A turret's main shaft runs in two tapered roller bearings, and their preload depends on the distance between the inner rings. Your part keeps that distance.

It sits on the shaft's 70 mm journal. The front bearing's inner ring has an 80 mm bore; its face reaches out to about 95 mm. The rear one has a 70 mm bore and a face out to about 84 mm. Stay below those outer sizes, for the cages turn beyond them. The faces are 60 mm apart, and each unit needs its own fine adjustment of that length.

A nut clamps the stack with 50 kN. Gear oil is all around. We build 200 a year.

A plain ground sleeve is the stiffest and cheapest way to hold 60. It is turned from C45 tube, and both ends are ground. A shorter sleeve brings the inner rings together and raises the preload. One made just 60 long would have nothing to grind off, and could be 1.0 too short: the bearings' width tolerances (up to 0.35 each) and the housing's shoulders (±0.3) put the length that a unit asks for between 59.7 and 61.0. So the sleeve is made 61.2 long. At assembly the shaft's end play is measured with it in place, and its rear end is ground down by that play plus the preload. The program shows it ground, for a unit that asks for 60.

The two ends meet different rings. In front the outside is 90, because that ring's bore already takes up 80. After 8 it tapers down, and from 16 on it is 80, which suits the smaller rear ring. Both stay clear of the cages.

The bore is 70.1, so the sleeve slides over the journal and only its ends locate. In the thin part, 50 kN gives 50,000/1,167 mm² = 43 N/mm², well within C45. Small chamfers keep burrs off the bearing faces. Grinding the rear end to length leaves both its edges sharp, so they are chamfered by 0.5 after it.

The part in build123d (millimetres):

```python
"""Main spacer."""

from build123d import *

REACTION_Y = 230
REACTION_T = 16
B30216, B30214 = (80, 140, 28.25, 26, 22, 14.1, 21), (70, 125, 26.25, 24, 21, 12.9, 20)
CONE_Y = REACTION_Y + REACTION_T  # where the front bearing's inner ring begins, along the shaft
CHAMBER_Y = 356


def turned(*rows, mode=Mode.ADD):
    """Revolves a closed half section of (diameter, z) about z; a third number chamfers that corner, or rounds it if negative."""
    at, edges, points = [Vector(row[0] / 2, row[1]) for row in rows], [sum(row[2:]) for row in rows], []
    for k, edge in enumerate(edges):
        points += [at[k] + (at[n % len(at)] - at[k]).normalized() * edge for n in (k - 1, k + 1)] if edge > 0 else [at[k]]
    with BuildSketch(Plane.XZ) as half:
        Polygon(*points, align=None)
        for corner, edge in zip(at, edges):
            if edge < 0:
                fillet(half.vertices().sort_by_distance(corner)[0], -edge)
    return revolve(half.sketch, Axis.Z, mode=mode)


# The length as fitted: the sleeve is made 1.2 longer, its rear end is ground to suit each unit, and that end's edges are chamfered last
length = CHAMBER_Y - B30214[3] - CONE_Y - B30216[3]
with BuildPart() as spacer:
    turned((B30214[0] + 0.1, 0, 1), (90, 0, 0.5), (90, 8), (80, 16), (80, length, 0.5), (B30214[0] + 0.1, length, 0.5))

result = spacer.part
```
